A short shaft in a robot's wrist takes power from a belt pulley and hands it to a bevel gear. Distances run along the shaft from the point where its axis meets the driven shaft's.

- Bevel gear: bore 8 mm, back face at 19.5 mm, fixed by a 3 mm cross pin at 15 mm. The driven shaft, 8 mm thick, ends 8 mm from the same point.
- Two ball bearings, 8 × 16 × 5 mm, at 19.5 to 24.5 and 40 to 45 mm. Their inner rings, 10.6 mm outside, must sit tight.
- Pulley: from 47 mm, 8.3 mm long, bore 8.04 mm, with a 2 × 2 × 6 mm key. An M3 screw and washer clamp it endways.
- Both bearings go on from the gear's end.
- Torque 0.96 N m at peak, reversing; belt pull 150 N at 52 mm.
- Up to 6,600 rpm. 400 a year.

The belt pulls outside the bearings, 9.5 mm from the middle of the outer one. That is 1.4 N m on an 8 mm section of 50 mm³, or 28 MPa. Stress is low; 42CrMo4 is chosen for journals that keep their tight fit.

The shaft runs from 8 to 55 mm. Starting at 8 mm keeps it clear of the driven shaft. Gear and bearings sit on journals of 8.009 mm. Between the bearings the shaft drops to 7.8 mm, so the outer bearing is pushed hard only over its seats.

A collar, 10.4 mm across and 2 mm long, stops the outer bearing on one side and the pulley on the other, and touches only the bearing's inner ring. The pulley's seat is 8 mm long, a little shorter than the pulley, so the end screw clamps it.

Turning makes all the diameters, and grinding then brings the journals to m5, 8.006 to 8.012 mm, a band too narrow for ordinary turning. The pin hole is reamed across, the key seat milled and the end tapped M3. Blackening adds no thickness to the fits.

CAD program (build123d, mm):

```python
"""Cross shaft."""

from typing import NamedTuple
from build123d import *

SHOULDER_X, SHOULDER_Z = 25, 400
LINK_LENGTH = 455
ELBOW_OFFSET = 35
FOREARM_LENGTH = 420
PITCH = {3: 0.5, 4: 0.7, 5: 0.8, 6: 1, 8: 1.25, 10: 1.5}


def tight(d):
    """The interference of a bearing's one tight ring, m5 or N7; the other ring slides."""
    return 0.009 if d < 20 else 0.012 if d < 60 else 0.02


def up(z=0, x=0, y=0):
    return Plane((x, y, z), (1, 0, 0), (0, 0, 1))


def left(y=0, x=0, z=0):
    return Plane((x, y, z), (1, 0, 0), (0, 1, 0))


def right(y=0, x=0, z=0):
    return Plane((x, y, z), (1, 0, 0), (0, -1, 0))


def front(x=0, y=0, z=0):
    return Plane((x, y, z), (0, 1, 0), (1, 0, 0))


def rounded(corners):
    """A face in the xz plane from corners (x, z); a third figure rounds that corner, or chamfers it if negative."""
    points = []
    for before, p, after in zip([corners[-1], *corners], corners, [*corners[1:], corners[0]]):
        here = Vector(p[0], 0, p[1])
        points += [here + (Vector(q[0], 0, q[1]) - here).normalized() * -p[2] for q in (before, after)] if len(p) == 3 and p[2] < 0 else [here]
    face = Face(Wire.make_polygon(points))
    for x, z, radius in (p for p in corners if len(p) == 3 and p[2] > 0):
        face = face.fillet_2d(radius, [face.vertices().sort_by_distance((x, 0, z))[0]])
    return face


def spun(profile, at=Plane.XY):
    """A body from an (r, z) profile, revolved about a plane's normal."""
    return at.location * Solid.revolve(rounded(profile), 360, Axis.Z)


class Holes(NamedTuple):
    """Like holes, each under a plane that faces out of the metal. recess: a counterbore above that plane, room high; sink: a countersink in it."""
    name: str
    places: list
    d: float
    depth: float
    kind: str = "drilled"
    through: bool = True
    recess: float = 0
    sink: float = 0
    pitch: float = 0
    room: float = 16

    def within(self, plane):
        """The same holes as seen from a piece that is built on this plane."""
        return self._replace(places=[Plane(plane.location.inverse() * p.location) for p in self.places])


def drill(table):
    for holes in table:
        r, depth = holes.d / 2, holes.depth
        profile = [(0, -depth), (r, -depth), (r, 0.1), (0, 0.1)]
        if holes.kind in ("tapped", "reamed") and not holes.through:  # the drill goes deeper than the tap or the reamer
            pitch = holes.pitch or PITCH.get(holes.d)
            core, more = (r - pitch / 2, 1.7 * pitch) if holes.kind == "tapped" else (r - 0.1, 1)
            profile[:1] = [(0, -depth - more), (core, -depth - more), (core, -depth)]
        if holes.kind == "drilled" and not holes.through:  # the drill's point
            profile[0] = (0, -depth - 0.6 * r)
        if holes.recess:
            profile[-2:] = [(r, 0), (holes.recess / 2, 0), (holes.recess / 2, holes.room), (0, holes.room)]
        if holes.sink:
            profile[-2:-1] = [(r, r - holes.sink / 2), (holes.sink / 2 + 0.1, 0.1)]
        add([spun(profile, place) for place in holes.places], mode=Mode.SUBTRACT)


def turned(profile, holes=()):
    """A piece from the lathe, with its drilled holes."""
    with BuildPart() as piece:
        with BuildSketch(Plane.XZ):
            add(Plane.XZ.to_local_coords(rounded(profile)))
        revolve(axis=Axis.Z)
        drill(holes)
    return piece.part


SHOULDER = (SHOULDER_X, SHOULDER_Z)
WRIST_SEAT_Y = 46
SWING_X = 38


class Reducer(NamedTuple):
    """A strain wave set in a housing with a sealed crossed roller bearing, bought with these flanges. The output face lies on z = 0, the motor below."""
    size: int
    ratio: int
    rated: float  # N m
    peak: int
    d: float
    length: float
    step: float  # the housing's face lies so far behind the output's
    output: float
    bolts: tuple  # circle, count, thread
    output_bolts: tuple
    bore: float
    cord: float  # of its O-ring
    grams: int
    nose: tuple = ()  # diameter and length of the housing's front, where that is stepped

    @property
    def cup(self):
        return self.output / 2 - 1

    @property
    def race(self):
        return -0.3 * self.length

    @property
    def floor(self):
        return -0.42 * self.length

    @property
    def track(self):
        return self.nose[0] if self.nose else self.d

    @property
    def oring(self):
        return self.output + 2 * self.cord + (2 if self.cord > 1 else 0)


class Motor(NamedTuple):
    """An enclosed servomotor with brake and resolver, bought with this flange and shaft. Its face lies on z = 0, the shaft above."""
    watts: int
    torque: float  # N m
    amps: float
    rpm: int  # at most
    frame: float  # across flats; 0 if round
    d: float
    lengths: tuple  # stator, brake, resolver
    tail: float
    pilot: float
    bolts: tuple
    shaft: tuple  # diameter, key width, diameter of the collar
    bore: float
    grams: int
    sockets: tuple = ()  # plug, radius and angle on the back of the brake, for power and resolver; without them it has flying leads


class Drive(NamedTuple):
    reducer: Reducer
    motor: Motor
    link: str  # carries the reducer's housing
    at: Plane
    driven: str  # carries its output
    output_at: Plane
    adapter: float = 0  # thickness

    @property
    def adapter_at(self):
        return self.at.offset(-self.reducer.length - self.adapter)


A1_Z, A2_Y, A3_Y, A4_X, A5_Y, A6_X = 223, 64, 68, 167, 15.5, 66  # output faces
WRIST_MOTOR = Motor(100, 0.32, 1.1, 7000, 40, 52, (46, 24, 14), 24, 22, (33, 4, 3), (8, 2, 10.4), 0, 620, (("Small motor plug", 17, 135), ("Resolver plug", 17, 225)))
DRIVES = {
    "A1": Drive(Reducer(40, 80, 268, 675, 160, 50, 4, 104, (145, 12, 6), (58, 12, 8), 35, 2, 5900),
                Motor(1400, 4.5, 6, 4500, 0, 124, (62, 22, 16), 92, 70, (88, 4, 6), (48, 6, 55), 38, 4900, (("Motor plug", 53.5, 135), ("Resolver plug", 53.5, 225))),
                "base", up(A1_Z), "column", up(A1_Z), 10),
    "A2": Drive(Reducer(40, 100, 345, 738, 150, 50, 4, 102, (138, 12, 5), (74, 12, 8), 0, 2, 4700, (126, 10)),
                Motor(1000, 3.2, 5, 5000, 80, 98, (60, 22, 16), 34, 54, (70, 4, 5), (16, 5, 22), 0, 3300, (("Motor plug", 37, 135), ("Resolver plug", 25, 135))),
                "link arm", left(A2_Y), "column", left(A2_Y, *SHOULDER), 8),
    "A3": Drive(Reducer(32, 120, 96, 247, 112, 42, 3, 72, (99, 10, 5), (46, 12, 6), 0, 2, 2400),
                Motor(400, 1.3, 2.7, 6000, 60, 76, (56, 26, 14), 34, 46, (60, 4, 4), (14, 5, 20), 0, 1800, (("Motor plug", 27, 45), ("Resolver plug", 25, 135))),
                "elbow", left(A3_Y), "link arm", left(A3_Y, 0, LINK_LENGTH), 8),
    "A4": Drive(Reducer(20, 80, 28, 57, 86, 32, 3, 56, (78, 8, 3), (36, 8, 4), 18, 1.5, 950),
                Motor(160, 0.52, 1.6, 6000, 0, 65, (36, 18, 14), 48, 38, (48, 4, 3), (27, 3, 30), 21, 1000),
                "elbow", front(A4_X, 0, ELBOW_OFFSET), "forearm", front(A4_X), 7),
    "A5": Drive(Reducer(17, 100, 16, 37, 62, 26.5, 4, 45, (56, 10, 3), (33, 8, 4), 0, 1, 460), WRIST_MOTOR, "forearm", right(A5_Y, FOREARM_LENGTH), "swing", right(A5_Y)),
    "A6": Drive(Reducer(14, 80, 5.4, 16, 55, 25, 5, 38, (49, 6, 3), (13.5, 6, 3), 0, 1, 350), WRIST_MOTOR, "swing", front(A6_X), "flange", front(A6_X)),
}
A1, A2, A3, A4, A5, A6 = DRIVES.values()
SMALL_BEARING = (8, 16, 5)  # 688, with a seal on each side, and with C3 play for its tight journal
JOURNAL_R = (SMALL_BEARING[0] + tight(SMALL_BEARING[0])) / 2
SMALL_WIDTH = SMALL_BEARING[2]
PULLEY_Y = 47
SHAFT_END = 8
KEY = (2, 6)
SWING_WELL = 19.5
GEAR_BACK = SWING_WELL
GEAR_PIN = 15
TRUNNION_END = WRIST_SEAT_Y - 1 - SWING_WELL
SLEEVE_FLANGE = A6_X - A6.reducer.length - SWING_X
GEAR_END = 8  # a gear's shaft ends so far from the apex
PINION_COLLAR, CROSS_COLLAR = SWING_X + SLEEVE_FLANGE - 1, SWING_WELL + TRUNNION_END
RELIEF_R = 3.9


def shaft_relief(collar):
    return GEAR_BACK + SMALL_WIDTH, collar - SMALL_WIDTH


def shaft_profile(collar, length):
    """Journals for the gear and two bearings with a relief between them, a collar from one height to another, and a keyed end of this length."""
    start, end = shaft_relief(collar[0])
    relief = [(JOURNAL_R, start), (RELIEF_R, start + 1), (RELIEF_R, end - 1), (JOURNAL_R, end)]
    return [(0, GEAR_END), (JOURNAL_R, GEAR_END, -0.4), *relief, (JOURNAL_R, collar[0]), (5.2, collar[0]), (5.2, collar[1]), (4, collar[1]), (4, collar[1] + length, -0.4), (0, collar[1] + length)]


CROSS_SHAFT = shaft_profile((CROSS_COLLAR, PULLEY_Y), SHAFT_END)
KEY_SEATS = {shaft: Plane((2.8, 0, z), (0, 0, 1), (1, 0, 0)) for shaft, z in (("cross", PULLEY_Y + SHAFT_END / 2), ("pinion", PINION_COLLAR + 8.7), ("A5", A5_Y - PULLEY_Y - SHAFT_END / 2))}
CROSS_PIN = (3, 14)
PIN_HOLE = Holes("cross pin", [front(JOURNAL_R, 0, GEAR_PIN)], CROSS_PIN[0], 2 * JOURNAL_R, "reamed")
END_HOLE = Holes("end screw", [up(PULLEY_Y + SHAFT_END)], 3, 6.5, "tapped", False)


def key_seat(plane):
    with BuildSketch(plane, mode=Mode.PRIVATE) as seat:
        SlotOverall(KEY[1], KEY[0])
    extrude(seat.sketch, 3, mode=Mode.SUBTRACT)


profile = CROSS_SHAFT
seat = KEY_SEATS["cross"]
holes = [PIN_HOLE, END_HOLE]

with BuildPart() as shaft:
    add(turned(profile, holes))
    key_seat(seat)

result = shaft.part
```
